- It carries two wooden links on the end of a crank pin in a walking robot, and keeps a leg on that pin.
- Datum: the crank's thrust face, with distances outward along the pin.
- The pin ends at 4.9 mm; it is 5.93 mm across at 3.4 mm and 5.90 mm at its tip. The leg, 3 mm thick, turns on it from the datum and needs 0.4 mm of play.
- First link: 3 mm thick, inner face at 6.4 mm. Second link: the same, inner face at 9.9 mm. Both have 6.3 mm holes and must swing freely.
- An M3 screw with a 10 mm washer comes from outside and runs through the pin into a nut in the crank.
- The part must stay on the pin before the screw is in.
- Each link pulls with up to 15 N. Two per robot, 40,000 a year.

I mould it in acetal, which runs dry against wood. The part is 9.7 mm long, with a socket, a collar and one long spigot.

The socket is 1.5 mm deep and seats on the pin's tip at 4.9 mm. The collar's face therefore stands at 3.4 mm, which leaves the leg its 0.4 mm. The socket's mouth is 5.85 mm, 0.08 mm under the pin, so it holds by itself; a lead-in helps it on. The 8 mm collar leaves about 1 mm of wall round it.

The collar is 2.8 mm long and ends 0.2 mm short of the first link. The 6 mm spigot then runs on for 6.9 mm under both links, which have 0.9 mm of play between them. The screw clamps bush and pin end to end and leaves the wood free.

The drafted bore, 3.2 mm at its narrowest, clears the M3 screw.

CAD program (build123d, mm):

```python
"""Crank bush. Carries both drive links; its socket is pushed on the crank's pin, down to the floor.

Z points outward along the pin; z = 0 is the collar's face, 3.4 mm out from the crank's thrust face.
"""

import math
from build123d import *

PLY = 3
DECK_W = 58
UPRIGHT_OUT = DECK_W / 2
M3_HOLE = 3.2
PILOT_HOLE = 5
END_PLAY = 0.4
COLLAR_D, SPIGOT_D, SPIGOT_L, BUSH_BORE = 8, 6, PLY + END_PLAY, M3_HOLE
PILOT_D, PILOT_L, SOCKET_L, SOCKET_GRIP = PILOT_HOLE + 0.1, 2.5, 1.5, 0.08
LEG_COLLAR = 7
REAR_COLLAR = 3.5
DRAFT = 0.6
LEAD_IN = 0.3
LEG_Y = UPRIGHT_OUT + LEG_COLLAR + END_PLAY / 2
MIDDLE_Y = LEG_Y + 0.5  # the middle leg leaves room for the crank's lock nut
REAR_LINK_Y = LEG_Y + PLY + REAR_COLLAR + END_PLAY / 2
FRONT_LINK_Y = LEG_Y + PLY + LEG_COLLAR + END_PLAY / 2
CRANK_COLLAR = REAR_LINK_Y - MIDDLE_Y - SPIGOT_L
LOW = (Align.CENTER, Align.CENTER, Align.MIN)
HIGH = (Align.CENTER, Align.CENTER, Align.MAX)


def drafted(diameter, length):
    """The radius that is left of a diameter after that length of draft; a bore widens over a negative length."""
    return diameter / 2 - length * math.tan(math.radians(DRAFT))


def bush(collar, spigot=SPIGOT_L, pilot=PILOT_L):
    """The collar runs from z = 0 to the shoulder, and the spigot on from there; the pilot lies under it."""
    with BuildPart() as spacer:
        Cone(drafted(COLLAR_D, collar), COLLAR_D / 2, collar, align=LOW)
        with Locations((0, 0, collar)):
            Cone(SPIGOT_D / 2, drafted(SPIGOT_D, spigot), spigot, align=LOW)
        chamfer(spacer.edges().group_by(Axis.Z)[-1], LEAD_IN / 2)
        if pilot:
            Cone(drafted(PILOT_D, pilot), PILOT_D / 2, pilot, align=HIGH)
            chamfer(spacer.edges().group_by(Axis.Z)[0], LEAD_IN)
        with Locations((0, 0, collar)):  # the bore is narrowest at the shoulder
            Cone(BUSH_BORE / 2, drafted(BUSH_BORE, -spigot), spigot, align=LOW, mode=Mode.SUBTRACT)
            Cone(drafted(BUSH_BORE, -collar - pilot), BUSH_BORE / 2, collar + pilot, align=HIGH, mode=Mode.SUBTRACT)
    return spacer.part


def lead_in(mouth, z, way):
    """The cone at a bore's mouth, which lies at that height; the bore runs on along way x Z."""
    with BuildPart() as cone:
        with Locations(Pos(0, 0, z) * Rot(X=90 - 90 * way)):
            Cone(mouth / 2, mouth / 2 - 0.6, 0.6, align=LOW)
    return cone.part


mouth = 2 * drafted(SPIGOT_D, SPIGOT_L) - SOCKET_GRIP
with BuildPart() as spacer:
    add(bush(CRANK_COLLAR, FRONT_LINK_Y - REAR_LINK_Y + SPIGOT_L, 0))
    Cone(mouth / 2, drafted(mouth, SOCKET_L), SOCKET_L, align=LOW, mode=Mode.SUBTRACT)
    add(lead_in(mouth + 2 * LEAD_IN, 0, 1), mode=Mode.SUBTRACT)

result = spacer.part
```
